- Job: joins the four arms of a small quadcopter and passes their lift to the deck above.
- Datum: the point where the arms' centre lines cross, z up.
- Arms: four aluminium tubes, 10 mm square outside, 90 degrees apart. Inner ends sit 14 mm from the datum. Each has a level 3.4 mm cross hole 42 mm out.
- Deck: a flat plate 4 mm thick with its underside at z = 8 mm, covering the whole hub. Four M3 x 25 countersunk screws come down through it on a 12 mm radius, midway between the arms.
- Load: 15 N upward on any one arm, 260 mm out. The arms must not rattle.
- Room: down to z = -12 mm (only the deck screws' tips may pass it) and out to 58 mm, because of plugs and speed controllers.
- Dry outdoor use. 5 a year.

The load is small but its lever is long. The tube bears on the roof at the mouth and on the floor at the inner end, 36 mm apart, so the roof takes 15 x 246 / 36 = 103 N. I print the hub in solid PETG, with the face that meets the deck on the bed.

The sockets are 10.3 mm square, for a slide fit. From 28 mm outward they are open below, so the M3 bolt at 42 mm can draw the 4.85 mm cheeks onto the tube. The floor stays only at the inner end, where it is needed. The roof is 2.85 mm thick and leans on the deck.

The deck screws pass through the solid core between the sockets. Hexagonal pockets 2 mm deep keep their nuts from turning. Fillets of 8 mm fill the inner corners of the cross and give those pockets a wall. Socket mouths have a 0.5 mm lead-in. The hub ends at 50 mm out and z = -10 mm.

CAD program (build123d, mm):

```python
"""Hub. A cross of four blind sockets, drawn along x and y about the arms' centre plane.

Thrust bears on each roof's outer end and on the floor's inner end; each arm is held against both while its bolt is tightened."""

from build123d import *

M3_HOLE = 3.4
M3_NUT_AF = 5.5
M3_POCKET_AF = M3_NUT_AF + 0.3  # a printed hexagon that keeps the nut from turning
LEAD_IN = 0.5
ARM_Z = 147
TUBE = 10
TUBE_START = 14
SOCKET = TUBE + 0.3
DECK_Z, DECK_T = 159, 4
HUB_R, HUB_WIDTH, HUB_BELOW, HUB_BOLT_R = 50, 20, 10, 42  # its middle
HUB_ABOVE = DECK_Z - DECK_T - ARM_Z
DECK_BOLT_R, HUB_WEB, HUB_FLOOR_R, NUT_POCKET = 12, 8, 28, 2
FROM_X = (Align.MIN, Align.CENTER, Align.CENTER)

def at_mouth(edge):
    aside, out = sorted((abs(edge.center().X), abs(edge.center().Y)))
    on_rim = abs(out - HUB_R) < 0.01 and aside < SOCKET / 2 + 0.01 and edge.center().Z < SOCKET / 2 + 0.01
    return on_rim or (abs(out - HUB_FLOOR_R) < 0.01 and abs(edge.center().Z + SOCKET / 2) < 0.01)

with BuildPart() as hub:
    with BuildSketch(Plane.XY.offset(-HUB_BELOW)) as cross:
        Rectangle(2 * HUB_R, HUB_WIDTH)
        Rectangle(HUB_WIDTH, 2 * HUB_R)
        fillet(cross.vertices().sort_by_distance((0, 0, 0))[:4], HUB_WEB)
    extrude(amount=HUB_BELOW + HUB_ABOVE)
    with PolarLocations(TUBE_START, 4):
        Box(HUB_R, SOCKET, SOCKET, align=FROM_X, mode=Mode.SUBTRACT)
    with PolarLocations(HUB_FLOOR_R, 4):  # open below, so that the bolt draws the cheeks onto the tube
        Box(HUB_R, SOCKET, HUB_BELOW, align=(Align.MIN, Align.CENTER, Align.MAX), mode=Mode.SUBTRACT)
    chamfer(hub.edges().filter_by(at_mouth), LEAD_IN)
    with PolarLocations(HUB_BOLT_R, 4):
        Cylinder(M3_HOLE / 2, HUB_WIDTH, rotation=(90, 0, 0), mode=Mode.SUBTRACT)
    with PolarLocations(DECK_BOLT_R, 4, start_angle=45):  # through the solid core between the sockets
        Hole(M3_HOLE / 2)
    with BuildSketch(Plane.XY.offset(-HUB_BELOW)):
        with PolarLocations(DECK_BOLT_R, 4, start_angle=45):
            RegularPolygon(M3_POCKET_AF / 2, 6, major_radius=False)
    extrude(amount=NUT_POCKET, mode=Mode.SUBTRACT)

result = hub.part
```
